This is the outer sleeve by which a dentist holds a slow-speed handpiece, and it may weigh no more than 10 g. Measured from its rear face, which lies level with the motor's face, it must pass over a steel socket 12.2 mm across and steady that socket's 12.9 mm land in the first 5 mm; at the front it screws onto a male 13 × 0.5 mm thread that runs from 33.5 to 37 mm, and its end face at 37.8 mm clamps a ring 14.6 mm across, at 2 N m. It is held in wet gloves, steamed at 135 °C after every patient, and needed 4,000 times a year.

The weight limit picks the material. The sleeve has about 2.6 cm³, which is 7 g in aluminium 6061 and 21 g in stainless steel. It is turned from bar and anodised for the steam and for a surface that can be cleaned.

The outside swells to 19.6 mm near the rear, which fills the hand, and narrows in a long curve to 14.6 mm, flush with the ring. The bore is a straight 12.5 mm, so it passes the 12.2 mm socket and is also the core of the 13 × 0.5 mm thread. That thread is cut 6.5 mm deep from the front, well past the male thread's end, and leaves a wall of 0.8 mm.

At the rear the bore opens to 13 mm for 6 mm. This takes the 12.9 mm land with 0.05 mm of gap all round, close enough to steady the socket without binding on it.

CAD program (CadQuery, mm):

```python
"""Grip."""

import cadquery as cq

BODY_R = 7.3
GRIP_L = 37.8
BODY_THREAD, PITCH = 13, 0.5
GRIP_BORE = BODY_THREAD - PITCH
GRIP_TAP_L = 6.5
GRIP_MOUTH_D, GRIP_MOUTH_L = 13, 6  # steadies the socket's rear end
GRIP = [(6.8, 0), (10.2, 4.2, 4), (BODY_R, 15, 35), (BODY_R, GRIP_L)]


def section(outline, bore=0):
    """Half section of a round piece, closed at its bore. Points are (radius, z); a third number rounds that corner."""
    corners = [(bore / 2, outline[0][1]), *(p[:2] for p in outline), (bore / 2, outline[-1][1])]
    sketch = cq.Sketch().polygon([*corners, corners[0]])
    for r, z, radius in (p for p in outline if len(p) == 3):
        sketch = sketch.reset().vertices(cq.selectors.NearestToPointSelector((r, z, 0))).fillet(radius)
    return sketch.reset()


result = (
    cq.Workplane("XZ")
    .placeSketch(section(GRIP, GRIP_BORE))
    .revolve(360, (0, 0, 0), (0, 1, 0))
    .faces("<Z")
    .workplane()
    .hole(GRIP_MOUTH_D, GRIP_MOUTH_L)
    .faces(">Z")
    .workplane()
    .hole(BODY_THREAD, GRIP_TAP_L)
)
```
